An indoor panelboard leaves the works with its neutral insulated from earth. On some sites the installer must join the two, and this part is the link.
- Datum: the axis of a 1/4-20 bolt in an earthed, galvanised rail, at the rail's top face.
- The neutral's seat is a tinned aluminium plate with a 1/4-20 thread, 50 mm along the rail and 17 mm higher. Both bolts have 14 mm washers.
- Between them, moulded insulation begins 14 mm from the datum and rises 5 mm. From 36 mm on, it rises 15 mm.
- Until it is needed, the link stays on its rail bolt, pointing away from the neutral and at least 12.7 mm from it. The cabinet's end wall is 91 mm away on that side.
- It must conduct at least as well as 2 AWG copper wire (33.6 mm²).
- Dry rooms; 4,000 a year.

The link can climb its 17 mm within the first 14 mm, and then run level over the insulation. I made it a Z-shaped copper strip, pierced and bent in a progressive die.

A section of 18 x 2 mm gives 36 mm², against the 33.6 asked. Aluminium would need about 1.6 times that. The 7.2 mm holes narrow the strip only at its seats, where the current passes into the metal below.

The riser's outer face stands 13 mm from the rail bolt, 1 mm short of the insulation. Its inner face is at 11 mm and the bend begins at 9 mm, so the 14 mm washer lies flat. The upper leg passes 2 mm above the highest moulding.

Turned round on the same bolt, the strip reaches 59 mm toward the end wall and leaves 32 mm there. Tin plating suits both the zinc and the tinned aluminium that it touches.

The model, in build123d:

```python
"""Bonding strap. Parked on the rail. At a service entrance it is refitted pointing the other way, and bolted to the neutral plate."""

from itertools import pairwise
from math import atan2, cos, degrees, dist, radians, sin, tan
from build123d import *

DOWN = (Align.CENTER, Align.CENTER, Align.MAX)
QUARTER_CLEAR = 7.2
RAIL_Z = 35
WALL = 2.5
BUS_T = 6
BUS_Z = RAIL_Z + WALL
STRAP_Z = BUS_Z + WALL
NEUTRAL_PLATE_Z = STRAP_Z + BUS_T
NEUTRAL_Z = NEUTRAL_PLATE_Z + BUS_T
BOND_W, BOND_T = 18, 2  # 36 mm2 of copper, as 2 AWG
BOND_R, BOND_REACH, BOND_RISER = 3, 50, 13


def way(angle):
    return Vector(cos(radians(angle)), sin(radians(angle)))


def strip_section(plane, start, heading, steps, t):
    """Section of a bent strip, whose metal lies left of the path. Steps: (flat, bend to the left, inner radius)."""
    here = Vector(start)
    with BuildSketch(plane) as section:
        with BuildLine():
            Line(here, here + way(heading + 90) * t)
            for flat, bend, radius in steps:
                left, ahead = way(heading + 90), here + way(heading) * flat
                Line(here, ahead)
                Line(here + left * t, ahead + left * t)
                here = ahead
                if bend:
                    reach = radius + t if bend > 0 else -radius
                    centre = here + left * reach
                    for r in (reach, reach - t):
                        ThreePointArc(*[centre - way(heading + 90 + bend * k) * r for k in (0, 0.5, 1)])
                    heading += bend
                    here = centre - way(heading + 90) * reach
            Line(here, here + way(heading + 90) * t)
        make_face()
    return section.sketch


def folded(plane, corners, t):
    """Section of a sheet folded at these corners, to an inner radius of one thickness; its metal lies to their left."""
    legs = list(pairwise(corners))
    headings = [degrees(atan2(b[1] - a[1], b[0] - a[0])) for a, b in legs]
    bends = [(b - a + 180) % 360 - 180 for a, b in pairwise(headings)] + [0]
    setbacks = [0] + [(2 * t if bend > 0 else t) * tan(radians(abs(bend) / 2)) for bend in bends]
    steps = [(dist(*leg) - setbacks[k] - setbacks[k + 1], bends[k], t) for k, leg in enumerate(legs)]
    return strip_section(plane, corners[0], headings[0], steps, t)


def holes(places, d, deep):
    """Plain holes, down from these places."""
    with Locations(*places):
        Cylinder(d / 2, deep, align=DOWN, mode=Mode.SUBTRACT)


rise = NEUTRAL_Z - RAIL_Z
with BuildPart() as strap:
    extrude(folded(Plane.XZ, [(-BOND_W / 2, 0), (BOND_RISER, 0), (BOND_RISER, rise), (BOND_REACH + BOND_W / 2, rise)], BOND_T), BOND_W / 2, both=True)
    ends = strap.edges().filter_by(Axis.Z).group_by(Axis.X)
    fillet(ends[0] + ends[-1], BOND_R)
    holes([(0, 0, BOND_T), (BOND_REACH, 0, rise + BOND_T)], QUARTER_CLEAR, BOND_T)

result = strap.part
```
